A leg exoskeleton pushes the wearer's thigh through a cuff. You have the band that backs it, 100 a year, the same for left and right.

Start from the clamp's middle on the link's inner face; x is rearward, y inward. A 44 × 16 plate with two M4 screws, 28 apart in height, clamps the band there under a strap. The fitter must be able to slant it by 6°. A thin plastic shell is glued inside the band. The shell's outer face leaves the link, curves inward round 68 mm radius to x 86, runs straight to y 80, turns 45° forward on the same radius and ends 22 further on. Hook tape 50 wide goes on the outside, from behind the leg to the free end. At x 23.6, level with the clamp, a hex key must pass through to a housing screw.

The worst push is 435 N rearward, 90 mm inboard of the clamp. The band gets sweat, and it may not crack without warning.

The band is a cantilever held at one end: 435 N × 90 mm gives 39 N m at the clamp. That rules out plain soft sheet. In 4 mm 7075, 64 mm high there less two 4.5 mm slots, the modulus is 55 × 4² / 6 = 147 mm³ and the stress 267 MPa. In the T73 state the alloy yields at about 385, 1.4 times as much. At 3 mm the stress would be about 475, past yield.

It is cut flat with its openings by water jet, as a laser leaves fine cracks in the edges of this alloy. It is bought as T6 and rolled to 68 mm inside radius so the shell lies against it. Rolling leaves tension in the inside face, and T6 under tension can crack in sweat without warning wherever the paint is scratched. So the rolled band is aged on in an oven to T73, which resists this, and then painted.

The height follows the load. It grows to 70 mm round the first bend, where the key hole takes 11 mm out, and falls to 50 toward the free end, where little moment is left and the tape still needs its width. The clamp holes are slots 9 mm long, which allow the 6° slant either way. The edges are symmetric about the middle, so the band can be turned over for the other leg.

CAD program (build123d, mm):

```python
"""Cuff band. The origin is the clamp's middle on the link's inner face. X runs rearward and Z along the height; Y runs outward here, so the band lies at minus Y."""

import math
from build123d import *

def sin(degrees):
    return math.sin(math.radians(degrees))


def cos(degrees):
    return math.cos(math.radians(degrees))


def tan(degrees):
    return math.tan(math.radians(degrees))


CLEARANCE = {3: 3.4, 4: 4.5, 5: 5.5, 6: 6.6}
PLATE = 10
COVER_SCREWS = [(50, -45), (112, 23.6), (165, -46), (334, -42)]
CUFF_BAND_T = 4
PAD_T = 8
STRAP_SCREW_PITCH = 28
STRAP_SLOT = 9
KEY_HOLE = 11
CUFF = [(-14, -2), (88, -2, 70), (88, -109, 70), (52, -145)]
CUFF_BAND_EDGES = [(0, -32, 32), (20, -32, 32), (40, -35, 35), (60, -35, 35), (130, -25, 25), (0, -25, 25)]


def route(corners):
    """The straights and arcs of a centre line through corners (x, y, radius), each as (start, heading, length, turn)."""
    points = [Vector(c[0], c[1]) for c in corners]
    headings = [math.degrees(math.atan2((b - a).Y, (b - a).X)) for a, b in zip(points, points[1:])]
    turns = [(b - a + 180) % 360 - 180 for a, b in zip(headings, headings[1:])]
    backs = [0, *[c[2] * tan(abs(t) / 2) for c, t in zip(corners[1:], turns)], 0]
    runs = []
    for k, heading in enumerate(headings):
        way = Vector(cos(heading), sin(heading))
        runs.append((points[k] + way * backs[k], heading, (points[k + 1] - points[k]).length - backs[k] - backs[k + 1], 0))
        if k < len(turns):
            runs.append((points[k + 1] - way * backs[k + 1], heading, corners[k + 1][2] * math.radians(abs(turns[k])), turns[k]))
    return runs


def along(run, share, left=0):
    """The point at a share of a run, so far to its left."""
    start, heading, length, turn = run
    chord = 2 * length / math.radians(turn) * sin(turn * share / 2) if turn else length * share
    half, end = heading + turn * share / 2, heading + turn * share
    return start + Vector(cos(half), sin(half)) * chord + Vector(-sin(end), cos(end)) * left


def shaped_band(corners, thickness, edges, plane=Plane.XY, ease=True):
    """A bent strip whose edges pass through (run from the start, low, high); after the first row, a run of 0 or less counts from the end."""
    runs = route(corners)
    total = sum(run[2] for run in runs)
    rows = [(s if s > 0 or not k else total + s, low, high) for k, (s, low, high) in enumerate(edges)]

    def width(s):
        a, b = next((a, b) for a, b in zip(rows, rows[1:]) if s <= b[0] + 1e-6)
        f = (s - a[0]) / (b[0] - a[0])
        f = f * f * (3 - 2 * f) if ease else f
        return [u + (v - u) * f for u, v in zip(a[1:], b[1:])]

    def section(run, start, s):
        (low, high), half = width(s), thickness / 2
        return Wire.make_polygon([plane.from_local_coords(along(run, (s - start) / run[2], left) + Vector(0, 0, z)) for left, z in ((half, low), (-half, low), (-half, high), (half, high))])

    lengths, start = [], 0
    for run in runs:
        stops = [start, *[row[0] for row in rows if start + 0.5 < row[0] < start + run[2] - 0.5], start + run[2]]
        for a, b in zip(stops, stops[1:]):
            count = 9 if run[3] or ease and width(a) != width(b) else 1
            lengths.append(Solid.make_loft([section(run, start, a + (b - a) * k / count) for k in range(count + 1)], ruled=count == 1))
        start += run[2]
    with BuildPart() as strip:
        add(lengths[0].fuse(*lengths[1:], glue=True))
    return strip.part


def clamp_slots():
    """Two slots for the clamp plate's screws; they let the band be set at a slant, on either leg."""
    with BuildSketch(Plane.XZ) as slots:
        with Locations((0, STRAP_SCREW_PITCH / 2), (0, -STRAP_SCREW_PITCH / 2)):
            SlotOverall(STRAP_SLOT, CLEARANCE[4])
    extrude(slots.sketch, amount=PLATE, mode=Mode.SUBTRACT)


def clamped(strip):
    with BuildPart() as strap:
        add(strip)
        clamp_slots()
    return strap.part


strip = clamped(shaped_band(CUFF, CUFF_BAND_T, CUFF_BAND_EDGES))
corners = CUFF

arc = route(corners)[1]
share, radius = (COVER_SCREWS[1][1] - arc[0].X) / arc[2], corners[1][2]
place = Plane(along(arc, share), x_dir=(0, 0, 1), z_dir=along(arc, share, 1) - along(arc, share))
with BuildPart() as part:
    add(strip)
    for outward in (PAD_T, -PAD_T):
        with BuildSketch(place.offset(outward)):
            Ellipse(KEY_HOLE / 2, KEY_HOLE / 2 * (1 + outward / radius))
    loft(mode=Mode.SUBTRACT)

result = part.part
```
